The middle of a mower's drive wheel shows an axle nut and three screws. They need a cover that keeps out mud and comes off by hand for service.

Heights are from the wheel's outer face, on the axle's line:
- The face is 2 mm thick, with a central hole 36.3 mm across in front and 36.2 mm behind. There is 10 mm of free depth behind it.
- The axle's 8 mm thread ends 3.7 mm above the face.
- Three screw heads, 5.5 mm across and 2.4 mm high, lie on a 38 mm radius, 120 degrees apart.
- Nothing may stand more than 15 mm above the face.
- The cover must take knocks from kerbs and branches without breaking, and hold without tools or screws.

Make 40,000 a year, for outdoor use.

Knocks and a hand-fitted snap both favour a soft, tough material, so the cap is moulded in TPU.

A ring under the cap enters the 36 mm hole. Behind the 2 mm face it swells to a 37.4 mm bead, which overlaps the hole by 0.6 mm all round. Below the bead the ring tapers to 35 mm, so it finds the hole and squeezes in. The same flexibility lets the bead be stripped off the mould's core, so no slide is needed. But the bead stands out 0.7 mm under the steel round the ring, and can only pass it by bending inward. So the core inside the ring is a separate piece, which draws back 12 mm, clear of the ring, before the cap is pushed off.

The dome is 66 mm across and 9 mm high. Its inside is 7 mm high, which clears the axle's end by 3.3 mm.

A full disc over the screws would have to be about 90 mm across. Three hollow lugs reach out to 45 mm radius instead, one over each screw head. They are 4 mm deep inside, so the heads have 1.6 mm to spare.

The model, in CadQuery:

```python
"""Hub cap. z = 0 on the wheel's face."""

import cadquery as cq

FACE_WALL = 2
FACE_BORE = 36


def turned(*profile):
    """A revolve of (r, z) points about Z."""
    return cq.Workplane("YZ").polyline(profile).close().revolve(360, (0, 0, 0), (0, 1, 0))


SPOKES = (30, 150, 270)

spigot, lug = FACE_BORE / 2, [(24, 14), (45, 7), (45, -7), (24, -14)]

lug_outside = cq.Workplane("XY").polyline(lug).close().offset2D(-2.5).offset2D(2.5).extrude(6, taper=14)
lug_inside = cq.Workplane("XY").polyline(lug).close().offset2D(-3).offset2D(1).extrude(4, taper=10)

cap = turned((0, 0), (33, 0), (31, 3), (24.5, 8.5), (0, 9)).edges("%CIRCLE").edges(">Z").fillet(2)
for angle in SPOKES:
    cap = cap.union(lug_outside.rotate((0, 0, 0), (0, 0, 1), angle))

cap = cap.cut(turned((0, 0), (30.8, 0), (29.6, 1.9), (24, 6.6), (0, 7)))
for angle in SPOKES:
    cap = cap.cut(lug_inside.rotate((0, 0, 0), (0, 0, 1), angle))

cap = cap.union(
    turned(
        (spigot - 1.7, 7.5),
        (spigot + 0.15, 7.5),
        (spigot, -FACE_WALL),
        (spigot + 0.7, -FACE_WALL),
        (spigot - 0.5, -5),
        (spigot - 1.5, -5),
    )
)  # snaps into the face

result = cap
```
